Needed: the top flange of a drone's centre frame, which is also the shelf for its electronics. Datum: plate centre, x sideways, y to the tail.

1. Six arm clamps lie under it on M4 bolts, 85 and 148 mm along each arm line, 23.5 mm to each side. Two lines run along ±x from the centre, four from (±85, 0) at 62 degrees to x.
2. Each rotor lifts 175 N at 920 mm. The matching lower flange is 52 mm below, middle to middle.
3. A 110 x 110 mm circuit board at the centre must come out upward. A cover closes the way with M3 screws at (±63, ±35) and (±35, ±63).
4. Antenna arms are screwed on with M3 at (±72, ±146) and (±72, ±159). Nuts must stay put when screws come out.
5. M3 standoffs stand at (±33, 146) and (±33, 161).
6. 16 mm cable grommets sit at (0, ±78).
7. Outdoors, under a shell; 200 a year.

Lift presses this flange together: 175 N x 0.835 m over 52 mm is 2.8 kN per arm. The way out for the board sits right in that path, so the plate has to lead the force round it.

I make the opening 114 mm square, 2 mm clear of the board on each side, with 4 mm corner radii. The outline is 336 mm deep, which leaves a band 111 mm wide in front of the opening and another behind it. In 2 mm sheet each band has about 190 mm² even beside its grommet hole, so direct stress stays low.

The plate is routed and anodised. Sixteen holes of 4.2 mm take clinch nuts for cover and antenna arms, since nobody can hold a loose nut underneath once the frame is closed. They decide the alloy. 7075-T6 is too hard for them: it has about 87 HRB, and ordinary steel clinch nuts need a sheet of 80 HRB or less to bite and stay put. So the sheet is 6061-T6, at about 60 HRB. It will not yield: across the middle the two bands carry 2.8 + 2 x 2.8 x cos 62° = 5.4 kN on 380 mm², about 14 MPa, and 6061-T6 yields at about 240 MPa. Buckling is the nearer limit, in either alloy. Each band is free for 208 mm between the nearest clamp bolts, and a 2 mm strip of that length buckles at about 5 MPa if its ends can tilt and at 21 MPa if they are held flat. The clamps hold them nearly flat and the cover helps, but that is too close to trust unproved. Before the first flight the frame, with its cover on, must bear 260 N upward at every motor, one and a half times full lift, without a band bowing. If one bows, the plate must be 3 mm thick, with longer clamp bolts; the model still has it at 2 mm. The other M3 and the M4 holes are plain clearance holes.

The model, in CadQuery:

```python
"""Upper plate."""

import cadquery as cq

ARM_Z = 660
CORNER_X, CORNER_ANGLE = 85, 62
CLEAR = {3: 3.4, 4: 4.5, 5: 5.5}
PLATE_THICK = 2
PLATE_QUARTER = [(168, 92, 12), (186, 126, 6), (132, 158, 12), (70, 168, 30)]
CLAMP_AT = (85, 148)
CLAMP_BOLT = 23.5
RISER_Y = 78
RISER_D = 16
HATCH = 114
HATCH_HOLES = [(sx * x, sy * y) for x, y in ((63, 35), (35, 63)) for sx in (-1, 1) for sy in (-1, 1)]
CLINCH = (4.2, 0.9, 6.3, 1.5)  # steel nuts: the sheet is 6061-T6, as 7075-T6 is too hard for them
COMPASS_HOLES = [(-33, 146), (33, 146), (-33, 161), (33, 161)]
ANTENNA_AT = (72, 208)
OUTRIGGER_HOLES = (146, 159)
SIGNS = (-1, 1)
ARMS = [cq.Location((x, 0, ARM_Z), (0, 0, 1), a) for x, a in ((0, 0), (CORNER_X, CORNER_ANGLE), (-CORNER_X, 180 - CORNER_ANGLE), (0, 180), (-CORNER_X, 180 + CORNER_ANGLE), (CORNER_X, -CORNER_ANGLE))]
CLAMP_BOLTS = [(arm * cq.Location((at, s * CLAMP_BOLT, 0))).toTuple()[0][:2] for arm in ARMS for at in CLAMP_AT for s in SIGNS]
RISERS = [(0, s * RISER_Y) for s in SIGNS]
OUTRIGGER_SCREWS = [(sx * ANTENNA_AT[0], sy * y) for sx in SIGNS for sy in SIGNS for y in OUTRIGGER_HOLES]


def four_ways(quarter):
    """The corners of an outline that is symmetric about both axes."""
    half = [*quarter, *((-x, y, r) for x, y, r in quarter[::-1])]
    return [*half, *((x, -y, r) for x, y, r in half[::-1])]


def slab(corners, thick):
    """A polygonal plate; each corner is rounded to its third number."""
    body = cq.Workplane("XY").polyline([corner[:2] for corner in corners]).close().extrude(thick)
    for x, y, r in corners:
        body = body.edges(cq.selectors.NearestToPointSelector((x, y, thick / 2))).fillet(r)
    return body


def centre_plate():
    return (
        slab(four_ways(PLATE_QUARTER), PLATE_THICK)
        .faces(">Z")
        .workplane(origin=(0, 0, 0))
        .pushPoints(CLAMP_BOLTS)
        .hole(CLEAR[4])
        .pushPoints(RISERS)
        .hole(RISER_D)
    )


hatch = cq.Workplane("XY").rect(HATCH, HATCH).extrude(PLATE_THICK).edges("|Z").fillet(4)

result = (
    centre_plate()
    .cut(hatch)  # the distribution board goes through it
    .faces(">Z")
    .workplane(origin=(0, 0, 0))
    .pushPoints(HATCH_HOLES + OUTRIGGER_SCREWS)
    .hole(CLINCH[0])
    .pushPoints(COMPASS_HOLES)
    .hole(CLEAR[3])
)
```
